Under each knob of a glass hob the spindle passes a hole, and spilt soup must not follow it. This seal closes the hole. Heights are from the glass's upper face.

- Glass: 6 mm thick, hole 36 mm across.
- Moving sleeve on the spindle: smooth, 13.8 mm across at its foot, tapering to 13.5 mm at its top, which is 18 mm up at rest. It turns 160° and sinks 4.5 mm. At its foot is a 28 mm brim, whose upper side stands 3.7 mm up at rest.
- Knob above: hollow, 41 mm outside and 37 mm inside at its lower edge, which is 8 mm up at rest and 3.5 mm when pressed.
- The seal must hardly resist the knob, and must come out by hand so that an adjusting screw below can be reached.
- Hot water, fat and cleaning agents.
- Four per hob, 240,000 a year.

Two tight fits are wanted, one fixed in the glass and one that slides, and fingers must be able to undo the first. Silicone does both and stands heat and fat. The seal is compression moulded in one piece.

A wall 36.8 mm across presses into the 36 mm hole, with a tapered end to start it. It goes in only 4 mm, so it pulls out easily. A 40.4 mm flange lies on the glass and keeps liquid from the joint.

The middle is raised to a roof whose underside is 4.5 mm up, 0.8 mm above the sleeve's brim at rest. The pressed knob still passes over flange and roof. In the roof a thin lip, 0.7 mm at its edge, has a 13.5 mm bore and so hugs the sleeve lightly, by 0.3 mm across at rest and 0.2 mm when pressed, as the sleeve tapers. Spills that get under the knob stay on the glass, below the roof's top, which is 5.7 mm up.

The part in OpenSCAD (millimetres):

```openscad
// Spindle seal; z = 58 (TOP) is the glass's upper face. Drawn free: it is tight
// in the glass, and its lip is tight on the spindle's sleeve.

$fn = 96;

TOP = 58;
KNOB_HOLE = 36;
SEAL_ROOF = TOP + 4.5;
SLEEVE_D = 13.8;

lip = SLEEVE_D / 2 - 0.15;
hole = KNOB_HOLE / 2;
roof = SEAL_ROOF;

// [radius, z] corners
profile = [
    [lip, roof],
    [hole - 2.5, roof],
    [hole - 1.5, TOP],
    [hole - 1.5, TOP - 4],
    [hole - 0.2, TOP - 4],
    [hole + 0.4, TOP - 3],
    [hole + 0.4, TOP],
    [hole + 2.2, TOP],
    [hole + 1.8, TOP + 1.5],
    [hole - 0.4, TOP + 1.5],
    [hole - 1.5, roof + 1.2],
    [lip + 2, roof + 1.2],
    [lip, roof + 0.7],
];

rotate_extrude()
    polygon(profile);
```
